- Carries a tendon winch inside a soft robot arm and a plug-in motor outside it.
- Datum: the skin's inner face, on the motor's axis; + is outward.
- Skin: silicone, 1 mm, with a 6.4 mm hole. It must carry no tendon force.
- Clamp nut: right-hand thread, 7 mm, pitch 1.75 mm.
- Motor holder: bore 7.2 mm up to +9.5, then 5.7 mm up to +12.5. Its key is 1.3 mm wide and 2.3 mm deep; opposite it an M2 set screw bears at +10.7. Torque 0.08 N·m.
- Motor shaft: 3 mm, reaching −10.1.
- Spool: 9.6 mm across, 6.4 mm long, with a 5 mm nose 1.5 mm long. Two grooves 2.8 mm apart, wound at 2.7 mm radius in opposite senses.
- Bearing: 5 × 11 × 3 mm.
- Two sleeves, 2 mm outside, bonded in; 0.4 mm tendons, 30 N.
- 12 a year, six in each arm.

If the sleeves ended anywhere else, the skin would carry 30 N. So their seats and the spool's bearing share one body: a cage 14 mm across, which is also the foot that clamps the skin.

The spool goes in from below into a 10 mm room. The gap round its flanges is 0.2 mm, half a tendon's thickness, so no turn slips past. The bearing closes the room in an 11.2 mm seat that leaves space for adhesive. A 5.3 mm recess in the roof steadies the nose.

Two bores leave the cage in line with the winding radius, one for each groove. Each seats 5 mm of sleeve and stops it at about 2.3 mm of wall. A window 6 mm wide at the back is for threading.

Above the foot stand 9 mm of thread and a 3 mm tip, with a notch 2.5 mm deep for the key and a shallow spot for the set screw. Resin printing forms all this in one piece.

The model, in CadQuery:

```python
"""Drive port."""

import math
import cadquery as cq

STUD_HOLE = 2.2
PORT_D, PORT_ROOT, PORT_PITCH, PORT_BORE = 7, 5.5, 1.75, 3.3
PORT_NECK_D, PORT_NECK, PORT_THREAD, PORT_TIP = 6.7, 0.5, 9, 3
PORT_KEY = 1.5
DRIVE_KEY = 2.5
TENDON_D, TENDON_HOLE = 0.4, 1  # braided polyethylene, 300 N
SLEEVE_HOLE = 2.2
SLEEVE_SEAT = 5
SPOOL_D, SPOOL_CORE, SPOOL_FLANGE, SPOOL_GROOVE = 9.6, 5, 0.8, 2
SPOOL_L = 3 * SPOOL_FLANGE + 2 * SPOOL_GROOVE
SPOOL_PLAY = 0.3
SPOOL_GAP = 0.2
SPOOL_NOSE = 1.5
CAGE_D, CAGE_T, CAGE_NOSE, CAGE_WINDOW = 14, 2.6, 11.5, 6
BEARING_BORE = 5
BEARING_D = 11
BEARING_W = 3
BEARING_PLAY = 0.2  # for the epoxy round it
LEAD_IN = 0.3


def helix_turns(radii, widths, start, turns):
    """Turns of the ports' right-hand thread: a trapezium between two radii, with its width at each."""
    section = [(radii[0], -widths[0] / 2), (radii[1], -widths[1] / 2), (radii[1], widths[1] / 2), (radii[0], widths[0] / 2)]
    edges = [cq.Wire.makeHelix(PORT_PITCH, PORT_PITCH, r, center=cq.Vector(0, 0, start + z)).Edges()[0] for r, z in section]
    sides = [cq.Face.makeRuledSurface(a, b) for a, b in zip(edges, edges[1:] + edges[:1])]
    end = cq.Face.makeFromWires(cq.Wire.makePolygon([cq.Vector(r, 0, start + z) for r, z in section], close=True))
    faces = [side.translate(cq.Vector(0, 0, k * PORT_PITCH)) for k in range(turns) for side in sides]
    faces += [end, end.translate(cq.Vector(0, 0, turns * PORT_PITCH))]
    return cq.Solid.makeSolid(cq.Shell.makeShell(faces))


def port_stud(thread, tip, notch):
    """A port above its foot: neck, thread, and a plain tip, which may have a key notch."""
    shoulder = PORT_NECK + thread
    stud = (
        cq.Workplane("XZ")
        .polyline([(0, 0), (PORT_NECK_D / 2, 0), (PORT_NECK_D / 2, PORT_NECK), (PORT_D / 2, PORT_NECK + LEAD_IN), (PORT_D / 2, shoulder - 2 * LEAD_IN),
                   (PORT_ROOT / 2, shoulder), (PORT_ROOT / 2, shoulder + tip), (0, shoulder + tip)])
        .close()
        .revolve(360, (0, 0, 0), (0, 1, 0))
        .rotate((0, 0, 0), (0, 0, 1), 180)  # keeps the seam clear of the thread's start
    )
    groove = helix_turns((PORT_ROOT / 2 + 0.05, PORT_D / 2 + 0.05), (0.25 * PORT_PITCH, 0.85 * PORT_PITCH), PORT_NECK - PORT_PITCH / 2, math.ceil(thread / PORT_PITCH) + 1)
    stud = stud.cut(groove, clean=False)
    if notch:
        stud = stud.cut(
            cq.Workplane("XY", origin=(0, 0, shoulder + tip - notch))
            .box(PORT_KEY, PORT_D, notch, centered=(True, False, False)),
            clean=False,
        )
    return stud


SPOOL_TOP = -CAGE_T - SPOOL_PLAY
GROOVES = [SPOOL_TOP - SPOOL_FLANGE - SPOOL_GROOVE / 2 - k * (SPOOL_FLANGE + SPOOL_GROOVE) for k in (0, 1)]
WINDING_R = (SPOOL_CORE + TENDON_D) / 2
FAIRLEADS = [(WINDING_R, GROOVES[0]), (-WINDING_R, GROOVES[1])]
DRIVE_TIP = PORT_NECK + PORT_THREAD + PORT_TIP
SET_SCREW_AT = DRIVE_TIP - 1.8
SET_SCREW_SPOT = 0.4
CAGE_ROOM = SPOOL_L + 2 * SPOOL_PLAY


def make_drive_port():
    """A port whose foot is a cage for the spool, with the seats of the bearing and of both sleeves. The sleeves' thrust meets the tendons' pull here, so the skin carries neither."""
    roof, floor, stud = -CAGE_T, -CAGE_T - CAGE_ROOM, port_stud(PORT_THREAD, PORT_TIP, DRIVE_KEY)
    port = (
        cq.Workplane("XY")
        .circle(CAGE_D / 2)
        .extrude(floor - BEARING_W)
        .faces(">Z")
        .edges()
        .fillet(2 * LEAD_IN)
    )
    port = port.union(
        cq.Workplane("XY", origin=(0, 0, floor))
        .box(CAGE_NOSE, SPOOL_D, CAGE_ROOM, centered=(False, True, False))
    )
    # the spool's room, and a window for threading it
    room = cq.Workplane("XY", origin=(0, 0, floor)).circle(SPOOL_D / 2 + SPOOL_GAP).extrude(CAGE_ROOM)
    window = (
        cq.Workplane("XY", origin=(-CAGE_D / 2, 0, floor))
        .box(CAGE_D, CAGE_WINDOW, CAGE_ROOM, centered=(True, True, False))
    )
    port = port.cut(room.union(window))
    port = (
        port.copyWorkplane(cq.Workplane("YX", origin=(0, 0, floor - BEARING_W)))
        .cskHole(BEARING_D + BEARING_PLAY, BEARING_D + 2 * LEAD_IN, 90, BEARING_W)
    )
    port = port.cut(
        cq.Workplane("XY", origin=(0, 0, roof))
        .circle((BEARING_BORE + SPOOL_PLAY) / 2)
        .extrude(SPOOL_NOSE)
    )
    port = port.union(stud, clean=False)
    port = (
        port.copyWorkplane(cq.Workplane("XY", origin=(0, 0, DRIVE_TIP)))
        .hole(PORT_BORE, clean=False)
    )
    port = (
        port.copyWorkplane(cq.Workplane("YZ", origin=(CAGE_NOSE, 0, 0)))
        .pushPoints(FAIRLEADS)
        .cboreHole(TENDON_HOLE, SLEEVE_HOLE, SLEEVE_SEAT, CAGE_NOSE, clean=False)
    )
    # spot for the set screw's tip
    return (
        port.copyWorkplane(cq.Workplane("XZ", origin=(0, -PORT_ROOT / 2, SET_SCREW_AT)))
        .hole(STUD_HOLE, SET_SCREW_SPOT, clean=False)
    )


result = make_drive_port()
```
